A palm on this part drives both punches of a desk paper punch. Datum: the pivot axis, with "ahead" toward the palm.

- Two brackets, centred 34.925 mm either side, 16.8 mm wide and 18.2 mm over the collars at the pivot.
- 5 mm pins in each bracket's line: a pivot, and 12 mm ahead a driver carrying 831 N. Each has an 8.5 mm head on the outside and an 11.5 mm push-on retainer, fitted from the middle of the product.
- Swing from 39° above horizontal to 2° below; the paper bed is 40.5 mm under the axis.
- Palm force about 240 N, 88.5 mm ahead.
- At rest it stops on the brackets' edges behind the axis, arcs of R41 centred 9.5 ahead and 35.7 below.
- A latch props the left side from below, 16 to 23 mm behind the axis.
- Comfortable in a bare hand; 200,000 a year.

Two brackets need straddling and one palm needs a broad grip, which suggests a single shell: two channel arms joined by a closed grip. I draw it from 1.5 mm S235, then trim, pierce and paint it.

Each arm is 21.6 mm wide and 18.6 mm inside, so it runs over the bracket's collars with 0.2 mm a side. The 5.3 mm pin holes are pierced in line after forming. The opening between the arms, 48 mm wide, gives access to press on the retainers.

The outer flanges are deepest at the pins, about 21 mm from crown to edge, where the bending is greatest. They become shallow toward the grip and round the opening's corners, which makes the draw easier.

The shell ends 98.5 mm ahead, 10 mm past the palm's centre. Behind the pivot, tails run back 23.5 mm under a gently falling crown. They land on the brackets' edges and give the latch a place to stand. A 2.6 mm edge radius suits the hand.

CAD program (CadQuery, mm):

```python
"""Handle."""

import math
import cadquery as cq

PITCH = 69.85
ARM = 12
PIN_HOLE = 5.3
HANDLE_T, HANDLE_EDGE_R = 1.5, 2.6
CROWN, TAIL, TAIL_R = 9.5, -23.5, 200
ARM_W = 21.6
GRIP = dict(half=(PITCH + ARM_W) / 2, end=98.5, side_r=165, corner_r=14)
GRIP_SHOULDER = 20  # the sides curve in from here
FORM_DEPTH, TRIM = 15, 4  # the drawn shell, before its flanges and tails are trimmed
OPENING_HALF, OPENING_END, OPENING_R = (PITCH - ARM_W) / 2, 50.5, 9
FLANGE = [(TAIL, 4.5, 0), (10, -13, 9), (24, -2, 25), (62, 0, 80), (105, 3, 0)]  # lower edge: y, z, radius
OPENING_FLANGE = [(10, -FORM_DEPTH, 0), (25, -1, 25), (44, 4.5, 40), (60, 4.5, 0)]  # it is shallower round the opening


def rounded(points):
    """A polygon of (u, v, corner radius)."""
    corners = [p[:2] for p in points]
    sketch = cq.Sketch().polygon(corners + corners[:1])
    for u, v, radius in points:
        if radius:
            sketch = sketch.vertices(cq.selectors.NearestToPointSelector((u, v, 0))).fillet(radius).reset()
    return sketch


def shield(half, front, end, side_r, corner_r, shoulder, inset=0):
    """The plan of the handle: square at the tail, with sides that curve in to two round corners at the grip."""
    half, front, end, side_r = half - inset, front + inset, end - inset, side_r - inset
    tip = half - side_r + math.sqrt(side_r**2 - (end - shoulder) ** 2)
    mid_angle = math.asin((end - shoulder) / side_r) / 2
    mid_x = half - side_r + side_r * math.cos(mid_angle)
    mid_y = shoulder + side_r * math.sin(mid_angle)
    return (
        cq.Sketch()
        .segment((-half, shoulder), (-half, front))
        .segment((-half, front), (half, front))
        .segment((half, front), (half, shoulder))
        .arc((half, shoulder), (mid_x, mid_y), (tip, end))
        .segment((tip, end), (-tip, end))
        .arc((-tip, end), (-mid_x, mid_y), (-half, shoulder))
        .assemble()
        .vertices(">Y")
        .fillet(corner_r - inset)
        .reset()
    )


def handle_form(inset):
    """What the handle's outside encloses before it is trimmed, or with inset = HANDLE_T its inside."""
    front = TAIL - TRIM
    height = FORM_DEPTH + 2 * CROWN
    plan = (
        cq.Workplane("XY", origin=(0, 0, -FORM_DEPTH))
        .placeSketch(shield(**GRIP, front=front - inset, shoulder=GRIP_SHOULDER, inset=inset))
        .extrude(height)
    )
    opening = (
        cq.Workplane("XY", origin=(0, OPENING_END + inset - GRIP["end"] / 2, -FORM_DEPTH))
        .rect(2 * (OPENING_HALF + inset), GRIP["end"])
        .extrude(height)
        .edges("|Z")
        .fillet(OPENING_R + inset)
    )

    # the crown falls toward the tail
    def crown_z(y):
        return CROWN - TAIL_R + math.sqrt((TAIL_R - inset) ** 2 - y**2)

    side = (
        cq.Workplane("YZ", origin=(-PITCH, 0, 0))
        .moveTo(front, -FORM_DEPTH)
        .lineTo(2 * PITCH, -FORM_DEPTH)
        .lineTo(2 * PITCH, CROWN - inset)
        .lineTo(0, CROWN - inset)
        .threePointArc((front / 2, crown_z(front / 2)), (front, crown_z(front)))
        .close()
        .extrude(2 * PITCH)
    )
    return (
        plan.cut(opening)
        .intersect(side)
        .edges()
        .filter(lambda e: e.BoundingBox().zmin > 0 and e.Center().y > front + 1 and abs(e.Center().y) > 0.01)
        .fillet(HANDLE_EDGE_R - inset)
    )


def under_opening():
    """The room below the shallow flange of the handle's opening."""
    half = OPENING_HALF + 2 * HANDLE_T
    return (
        cq.Workplane("YZ", origin=(-half, 0, 0))
        .placeSketch(rounded(OPENING_FLANGE + [(OPENING_FLANGE[-1][0], -FORM_DEPTH, 0)]))
        .extrude(2 * half)
    )


trim = (
    cq.Workplane("YZ", origin=(-PITCH, 0, 0))
    .placeSketch(
        rounded(FLANGE + [(FLANGE[-1][0], 2 * CROWN, 0), (TAIL, 2 * CROWN, 0)])
        .push([(0, 0), (ARM, 0)])
        .circle(PIN_HOLE / 2, mode="s")
        .reset()
    )
    .extrude(2 * PITCH)
)

handle = handle_form(0).cut(handle_form(HANDLE_T)).intersect(trim).cut(under_opening())

result = handle
```
